In the side of a robot's wrist, this piece takes the turn of a small bevel wheel inside the housing out to a spur gear near the surface. Measured from the outer face of a fixed bearing carrier, two 10 x 26 x 8 bearings lie at 0 to 8 and 18 to 26 mm inward, and the bevel wheel, with a bore of 9.98 mm, is pressed on from 26.5 mm inward (its teeth act 38 mm inward, 13 mm off the axis); outward, the mating gear (module 1, 76 teeth, no profile shift) has its teeth at 13 to 20.5 mm and its axis 76 mm away, the gear room's floor is at 8 mm and its cover at 24. Both gears turn at the same speed in oil with up to 9.6 N m, and the yearly need is 1,200.

Equal speeds at 76 mm centres and module 1 mean 76 teeth here as well. The force on them is small, 9.6 / 0.038 = 250 N, so the 7.5 mm face of the mating gear is enough.

Gear and shaft are one piece of 16MnCr5, turned, hobbed, hardened and ground. There is no joint to work loose, and the teeth run true to the bearing seats.

The shaft is 10.01 mm, a light press in both bearings, and runs 37.5 mm inward to carry the bevel wheel. The gear's middle overhangs the outer bearing's by about 21 mm, which bends the shaft with some 57 MPa. The bevel wheel bends the other end more: its teeth push with 9,600 / 13 = 740 N, 16 mm beyond the inner bearing's middle, which makes 740 x 16 / 98 = 120 MPa. This steel bears that easily. A 15 mm collar fills the 13 mm between bearing and gear. It bears on the inner ring only, and holds the gear 5 mm off the room's floor.

The model, in CadQuery:

```python
"""Twist pinion. z points outward along the shaft, and the carrier's outer face lies at z = 44."""

import math
import cadquery as cq

LEAD = 0.4
SMALL_BEARING = (10, 26, 8)
BACKLASH = 0.02  # off each tooth
TWIST_GEAR = (1, 76, 0)  # module, teeth, shift
RIGHT_CARRIER = 44
TWIST_TEETH_Y = (57, 64.5)


def polar(r, angle):
    return (r * math.cos(math.radians(angle)), r * math.sin(math.radians(angle)))


def journal(bearing):
    """The diameter of a bearing's seat on its shaft, m5."""
    return bearing[0] + (0.02 if bearing[0] > 30 else 0.012 if bearing[0] > 12 else 0.01)


def tip_d(gear):
    module, teeth, shift = gear
    return module * (teeth + 2 + 2 * shift)


def tooth_half(module, teeth, shift, r):
    """Half the angle of a 20 degree involute tooth at radius r, in radians."""
    pressure = math.radians(20)
    here = math.acos(min(module * teeth / 2 * math.cos(pressure) / r, 1))
    return (math.pi / 2 + 2 * shift * math.tan(pressure) - BACKLASH / module) / teeth + math.tan(pressure) - pressure - math.tan(here) + here


def toothed(gear, z0, z1):
    """A spur gear between two heights, with a tooth on +x."""
    module, teeth, _ = gear
    tip = tip_d(gear) / 2
    flank = [(r, math.degrees(tooth_half(*gear, r))) for r in (tip - depth * module for depth in (2.25, 1.1, 0))]
    outline = cq.Workplane("XY", origin=(0, 0, z0))
    for k in range(teeth):
        middle = 360 * k / teeth
        rise = [polar(r, middle - a) for r, a in flank]
        fall = [polar(r, middle + a) for r, a in reversed(flank)]
        outline = outline.lineTo(*rise[0]) if k else outline.moveTo(*rise[0])
        outline = outline.threePointArc(rise[1], rise[2]).lineTo(*fall[0]).threePointArc(fall[1], fall[2])
    return outline.close().extrude(z1 - z0)


shaft = (
    cq.Workplane("XY", origin=(0, 0, 6.5))
    .circle(journal(SMALL_BEARING) / 2)
    .extrude(RIGHT_CARRIER - 6.5)
    .faces("<Z")
    .edges()
    .chamfer(LEAD)
)
collar = (
    cq.Workplane("XY", origin=(0, 0, RIGHT_CARRIER))
    .circle(15 / 2)
    .extrude(TWIST_TEETH_Y[0] - RIGHT_CARRIER)
    .faces("<Z")
    .edges()
    .chamfer(LEAD)
)

result = toothed(TWIST_GEAR, *TWIST_TEETH_Y).union(collar).union(shaft)
```
